I need the top of a small blower's scroll casing, which also carries its motor. Datum is the fan axis at the casing's rim, z up.

The scroll's room grows from 33 mm radius, struck from (−1.5, 0), to 36 mm, struck from (1.5, 0), with 1.8 mm walls. Its outlet runs toward +x between y = 19 and 36 and ends on a slant, from x = 46.7 to 52.2. Screws of 2.9 mm pass at (−27, 27), (−24, −28.6) and (34.7, −3).

The impeller's back is at z = −1.2. From it a motor bell of 27 mm diameter rises to a round motor plate at z = 9.8. That plate has three 2.2 mm screws at 18.6 mm radius, at 60°, 180° and 300°, which reach 4.9 mm down.

It spins at 30,000 rpm with up to 0.015 N·m. If the outlet is blocked, 6,000 Pa pushes up from inside. Build 200,000 a year.

At 30,000 rpm the motor has to sit square and central, so cover and motor mount are one ABS moulding rather than a plate with a bracket.

The plate is 1.8 mm thick and follows the scroll's outer wall, drawn in by 0.2 mm to match that wall's draft. A blocked outlet would push with 0.006 × π × 36² = 24 N, held by three screws near the edge.

The motor plate stands 9.8 mm up, so a round tower rises to it, 33.4 mm across at its top. Its bore is 30 mm there, which leaves 1.5 mm round the spinning bell. The ring also stiffens the plate just where the hole weakens it.

Three 4.8 mm bosses merge into the tower for the motor's screws. They are cored right down into the plate, which keeps the plastic thin and the top face true. Pads of 6.8 mm surround the casing's screw holes. Two mould halves are enough.

The model, in CadQuery:

```python
"""Fan cover."""

import math
import cadquery as cq

DRAFT = 1.0  # degrees
THIN_WALL = 1.8
ST29 = {"boss": 6.2, "clear": 3.2}  # thread-forming screws
ST22 = {"pilot": 1.7, "boss": 4.8}
PIN_TAPER = 0.02
FAN_AT = (88, -77)
FAN_COVER_Z = 54.2
FAN_PLATE_Z = 64
IMPELLER_R = 30
VOLUTE_SCREW_POLAR, FAN_MOTOR_SCREW_R = [(38.2, 135), (37.3, 230), (34.8, 355)], 18.6
MUFFLER_ANGLE = -18
MUFFLER_R = 146


def polar(radius, angle, centre=(0, 0)):
    return centre[0] + radius * math.cos(math.radians(angle)), centre[1] + radius * math.sin(math.radians(angle))


def lean(depth):
    return abs(depth) * math.tan(math.radians(DRAFT))


def post(points, z0, z1, d):
    """Round posts or pockets with draft, from their root at z0 to the diameter d at z1."""
    cone = cq.Solid.makeCone(d / 2 + lean(z1 - z0), d / 2, z1 - z0)
    return cq.Workplane("XY", origin=(0, 0, z0)).pushPoints(points).eachpoint(cone, True)


def pilot(points, z0, z1, screw, lead=0.3):
    """Cored holes for thread-forming screws, from their mouth z0."""
    r = screw["pilot"] / 2
    end_r = r - PIN_TAPER * abs(z1 - z0) / 2
    pin = (
        cq.Workplane("XZ")
        .polyline([(0, z0), (r + lead, z0), (r, z0 - lead), (end_r, z1), (0, z1)])
        .close()
        .revolve(360, (0, 0), (0, 1))
    )
    return cq.Workplane("XY").pushPoints(points).eachpoint(pin.val(), True)


ORIGIN = [(0, 0)]
VOLUTE_SCREWS = [polar(*place) for place in VOLUTE_SCREW_POLAR]
FAN_MOTOR_SCREWS = [polar(FAN_MOTOR_SCREW_R, angle) for angle in (60, 180, 300)]


def mouth_x(y):
    return (MUFFLER_R - (y + FAN_AT[1]) * math.sin(math.radians(MUFFLER_ANGLE))) / math.cos(math.radians(MUFFLER_ANGLE)) - FAN_AT[0]


def spiral(grow):
    """The casing's room: it widens clockwise from the tongue and leaves toward +x."""
    small, large, low, high = IMPELLER_R + 3 + grow, IMPELLER_R + 6 + grow, 19 - grow, IMPELLER_R + 6 + grow
    tongue = (math.sqrt(small**2 - low**2) - 1.5, low)
    return (
        cq.Workplane("XY")
        .moveTo(1.5 - large, 0)
        .threePointArc((-1.5, -small), tongue)
        .lineTo(mouth_x(low), low)
        .lineTo(mouth_x(high), high)
        .lineTo(1.5, high)
        .threePointArc(polar(large, 135, (1.5, 0)), (1.5 - large, 0))
        .close()
    )


high = FAN_PLATE_Z - FAN_COVER_Z
result = (
    spiral(THIN_WALL - 0.2)
    .extrude(THIN_WALL)
    .union(post(VOLUTE_SCREWS, 0, THIN_WALL, ST29["boss"] + 0.6))
    .union(post(ORIGIN, 1, high, 33.4))
    .union(post(FAN_MOTOR_SCREWS, 1, high, ST22["boss"]))
    .cut(pilot(FAN_MOTOR_SCREWS, high, 1, ST22))
    .cut(post(ORIGIN, 0, high + 1, 30))
    .cut(cq.Workplane("XY", origin=(0, 0, -1)).pushPoints(VOLUTE_SCREWS).circle(ST29["clear"] / 2).extrude(4))
)
```
